This is the top half of a drone's fuselage pod, 60 a year, closing it against wind at up to 100 km/h (about 0.5 kPa) and dew while the frames inside carry the structural loads. With x forward from the pod's middle and z up from the seam, it meets a lower half of 22 mm half width at x = −400, 85 at x = 0 to 100 and 42 at x = 400, and a nose and a tail fitting at x = ±390; wing tubes of 25 and 12 mm cross it at (38, 40.5) and (−57, 35), and cable ways of 16 and 10 mm at (73, 42) and (−16, 38). It must clear a plug 64 mm high at x = 106, let a 193 × 77 mm battery at x = 237, once slid 16.5 mm back, and a 126 × 86 mm electronics deck at x = −59, once slid 12 mm forward, out upwards past 6 mm ledges bonded under the rims, and take a 14.7 mm antenna spigot at x = 74.

At 60 a year a one-sided mould pays and a closed one doesn't, so the shell is vacuum-formed from ABS and then routed and drilled. The wall is 1.2 mm, since the frames take the loads. The flanks lean in 2° from the seam so that the shell leaves its mould.

The crown rises to 82 mm near x = 100, over the plug. Two openings with 15 mm corners serve the equipment. The front one runs from x = 105 to 332 and is 112 mm wide, narrowing to 100. The rear one runs from −126 to 42 and is 100 wide, so that 88 mm stays clear between the ledges for the 86 mm deck. Lengthwise the ledges leave x = 111 to 326 and −120 to 36 open. In place, the battery's front end lies 7.5 mm under its ledge and the deck's rear end 2 mm, so each is slid clear before it is lifted.

The tube holes are 26 and 13 mm, half a millimetre clear all round, so the wing's tubes don't bear on the thin skin. The antenna's hole is 15 mm. The seam edge is trimmed 0.1 mm short for epoxy.

CAD program (CadQuery, mm):

```python
"""Upper shell."""

import math
import cadquery as cq

SEAM = 0.1
POD = cq.Location((0, 0, 200), (0, 1, 0), 3)
POD_ROWS = (  # x, half width, depth under the seam, height over it, fullness
    (-400, 22, 22, 22, 2.0), (-300, 41, 43, 37, 2.1), (-200, 62, 67, 54, 2.3), (-100, 78, 79, 68, 2.5), (0, 85, 81, 78, 2.6),
    (100, 85, 76, 82, 2.6), (200, 79, 64, 76, 2.6), (300, 66, 52, 59, 2.6), (400, 42, 35, 36, 2.4))
POD_END = 390
POD_WALL = 1.2
SEAM_DRAFT = math.tan(math.radians(2))
HATCHES = {"front": (105, 332, 56, 50), "rear": (-126, 42, 50, 50)}  # from x, to x, half widths there
HATCH_CORNER = 15
MASTS = {"front": (74, 100), "rear": (-74, 92)}  # x, height of the seat
MAST_HOLE = 15
WING_Z = 235
WING = cq.Location((0, 0, WING_Z))
SPAR, REAR_SPAR = (40, 3.5, 25, 22), (-55, 3, 12, 10)  # carbon tubes: x, z, outside, bore
POWER_WAY, SERVO_WAY = (75, 3.5, 16), (-14, 3.5, 20, 10)  # cable ways through the ribs


def closed(first, second):
    """Two curves that run the same way, joined at both ends."""
    ends = [
        cq.Edge.makeLine(first.startPoint(), second.startPoint()),
        cq.Edge.makeLine(first.endPoint(), second.endPoint()),
    ]
    return cq.Wire.assembleEdges([first, *ends, second])


def arch(rows, k, inset=0.0):
    """Row k's upper half, from left to right, inset square to the surface."""
    def spot(row, t):
        x, half, _, above, n = row
        r = (abs(math.cos(t)) ** n + abs(math.sin(t)) ** n) ** (-1 / n)
        z = above * r * math.sin(t)
        return cq.Vector(x, (half - SEAM_DRAFT * abs(z)) * r * math.cos(t), z)

    points = []
    for t in (math.pi * i / 12 for i in range(13)):
        along = (spot(rows[k], t + 1e-3) - spot(rows[k], t - 1e-3)).normalized()
        out = cq.Vector(0, along.z, -along.y)
        run = spot(rows[min(k + 1, len(rows) - 1)], t) - spot(rows[max(k - 1, 0)], t)
        points.append(spot(rows[k], t) - out * (inset * math.hypot(1, run.dot(out) / run.x)))
    rise = points[6].z * math.pi / 12
    tangents = [cq.Vector(0, -SEAM_DRAFT * abs(rise), way * rise) for way in (1, -1)]
    return cq.Edge.makeSpline(points, tangents=tangents, parameters=list(range(len(points))), scale=False)


def hull_skin(outside=0.0, inside=POD_WALL):
    return cq.Solid.makeLoft([closed(arch(POD_ROWS, k, outside), arch(POD_ROWS, k, inside)) for k in range(len(POD_ROWS))])


def in_pod(x, z):
    """A place in the wing's section, as x and z of the pod."""
    spot = (POD.inverse * WING * cq.Location((x, 0, z))).toTuple()[0]
    return spot[0], spot[2]


def hatch_plan(name):
    x0, x1, half0, half1 = HATCHES[name]
    return (
        cq.Sketch()
        .polygon([(x0, -half0), (x1, -half1), (x1, half1), (x0, half0), (x0, -half0)])
        .vertices()
        .fillet(HATCH_CORNER)
    )


def pod_side_holes():
    """x, z and diameter of the holes through both flanks of the shell."""
    return [(*in_pod(x, z), d) for x, z, d in ((*SPAR[:2], SPAR[2] + 1), (*REAR_SPAR[:2], REAR_SPAR[2] + 1), POWER_WAY, (*SERVO_WAY[:2], SERVO_WAY[3]))]


shell = cq.Workplane(obj=hull_skin()).intersect(
    cq.Workplane("XY", origin=(-SEAM / 2, 0, SEAM))
    .box(2 * POD_END - SEAM, 200, 100 - SEAM, centered=(True, True, False))
)

for x, z, d in pod_side_holes():
    shell = shell.cut(cq.Workplane("XZ").center(x, z).circle(d / 2).extrude(100, both=True))

for name in HATCHES:
    shell = shell.cut(cq.Workplane("XY").placeSketch(hatch_plan(name)).extrude(100))

shell = shell.cut(cq.Workplane("XY").center(MASTS["front"][0], 0).circle(MAST_HOLE / 2).extrude(100))

result = shell
```
